The arm turns a tail servo's shaft movement into push and pull on a rod. Heights are from the lower end of the shaft's spline.

- Spline: 25 teeth, 5.9 mm over the tips, 5.4 mm at the roots, 2.7 mm high. An M2.5 screw, 5 mm long with a 5.2 × 1.4 mm head, goes into the shaft's end.
- The case's round boss, 11.6 mm across, ends 0.3 mm below the datum.
- The top may reach 10 mm.
- The rod's joint needs a 1.5 mm hole, with a choice of radii spanning 9 to 15 mm.
- The user must be able to set the arm within 2° of square to the rod.
- Torque: 0.197 N·m at stall, reversing constantly. It must not rock on the spline.
- Fitted and removed by hobbyists, outdoors.
- 10,000 a year.

Setting the angle decides the number of arms. One spline tooth is 14.4°, far too coarse. With four arms a quarter turn is 6.25 teeth, so each arm sits a quarter tooth from the last and some arm is always within 1.8°. The unused ones can be cut off.

Each arm has holes at 7.7, 10.8, 13.9 and 17.0 mm. At the outer one stall pulls 11.6 N. At the inner hole's section that is 11.6 × 9.3 = 108 N·mm on 19.7 mm³, about 5.5 MPa, so 2 mm of PA6-GF30 is ample.

It is moulded over a splined core pin. The socket is 0.02 mm smaller than the spline: a thumb pushes it on and it does not rock. The screw's head sits in a 6.2 mm recess on a 0.9 mm web. The hub narrows to 8.9 mm at its mouth, and the arms start 3.1 mm up, well above the boss.

The model, in CadQuery:

```python
"""Horn. Stands on the mouth of its spline socket, arms along X and Y."""

from math import asin, atan2, cos, hypot, pi, sin
import cadquery as cq

LEAD_IN = 0.3
BREAK = 0.1
CHAMFER = 0.15
SPLINE_TEETH, SPLINE_D, SPLINE_ROOT_D = 25, 5.9, 5.4  # the 25-tooth, 6 mm servo spline
SPLINE_Z, SPLINE_TOP = 30.8, 33.5
SPLINE_GRIP = 0.02  # the horn's socket is this much smaller: a thumb pushes it on, and it cannot rock
HORN_TOP, HORN_T, HORN_EDGE_R = 35.9, 2.0, 0.3
ARM_TIP_R, ARM_ROOT, ARM_BLEND = 2.3, 4.4, 1.0
HORN_HOLE_D, HORN_HOLE_FIRST, HORN_HOLE_PITCH, HORN_HOLES = 1.5, 7.7, 3.1, 4
HORN_REACH = HORN_HOLE_FIRST + (HORN_HOLES - 1) * HORN_HOLE_PITCH
DOME_D, DOME_H, RING_D, RING_H, RECESS_D = 12.0, 0.2, 7.9, 0.6, 6.2
HUB_D, HUB_MOUTH_D, HORN_WEB, HORN_CLEAR_D = 9.2, 8.9, 0.9, 2.7


def level(z):
    return cq.Workplane("XY", origin=(0, 0, z))


def polar(radius, angle):
    return radius * cos(angle), radius * sin(angle)


def spline_corners(grip=0.0):
    """The serration's corners: flat tips and roots, straight flanks."""
    step, tip, root = 2 * pi / SPLINE_TEETH, (SPLINE_D - grip) / 2, (SPLINE_ROOT_D - grip) / 2
    return [polar(r, (k + share) * step) for k in range(SPLINE_TEETH) for r, share in ((root, -0.38), (tip, -0.12), (tip, 0.12), (root, 0.38))]


top = HORN_TOP - SPLINE_Z
socket = SPLINE_TOP - SPLINE_Z
quarters = [k * pi / 2 for k in range(4)]

lean = atan2(ARM_ROOT, HORN_REACH - ARM_ROOT) - asin(ARM_TIP_R / hypot(ARM_ROOT, HORN_REACH - ARM_ROOT))
x, y = HORN_REACH + ARM_TIP_R * sin(lean), ARM_TIP_R * cos(lean)
star = level(top - HORN_T).moveTo(ARM_ROOT, -ARM_ROOT)
for arm in quarters:
    star = (
        star.lineTo(*polar(hypot(x, y), arm - atan2(y, x)))
        .threePointArc(polar(HORN_REACH + ARM_TIP_R, arm), polar(hypot(x, y), arm + atan2(y, x)))
        .lineTo(*polar(hypot(ARM_ROOT, ARM_ROOT), arm + pi / 4))
    )
horn = (
    star.close()
    .extrude(HORN_T)
    .edges("|Z")
    .edges(cq.selectors.BoxSelector((-2 * ARM_ROOT, -2 * ARM_ROOT, 0), (2 * ARM_ROOT, 2 * ARM_ROOT, top)))
    .fillet(ARM_BLEND)
    .faces(">Z")
    .edges()
    .fillet(HORN_EDGE_R)
)
holes = [polar(HORN_HOLE_FIRST + i * HORN_HOLE_PITCH, arm) for arm in quarters for i in range(HORN_HOLES)]
horn = horn.cut(level(0).pushPoints(holes).circle(HORN_HOLE_D / 2).extrude(top + 1))

# hub below; above, a low dome and the rim of the screw's recess
horn = (
    horn.union(cq.Workplane(obj=cq.Solid.makeCone(HUB_MOUTH_D / 2, HUB_D / 2, top - HORN_T)))
    .union(cq.Workplane(obj=cq.Solid.makeCone(DOME_D / 2, RECESS_D / 2, DOME_H, pnt=cq.Vector(0, 0, top))))
    .union(level(top).circle(RING_D / 2).extrude(RING_H))
    .faces(">Z")
    .edges()
    .fillet(HORN_EDGE_R)
    .cut(level(socket + HORN_WEB).circle(RECESS_D / 2).extrude(top))
    .cut(level(0).circle(HORN_CLEAR_D / 2).extrude(top))
)

# socket for the 25-tooth, 6 mm servo spline
horn = horn.cut(level(0).polyline(spline_corners(SPLINE_GRIP)).close().extrude(socket))
horn = horn.cut(cq.Workplane(obj=cq.Solid.makeCone(SPLINE_D / 2 + BREAK, SPLINE_ROOT_D / 2 - BREAK, LEAD_IN + CHAMFER)))

result = horn
```
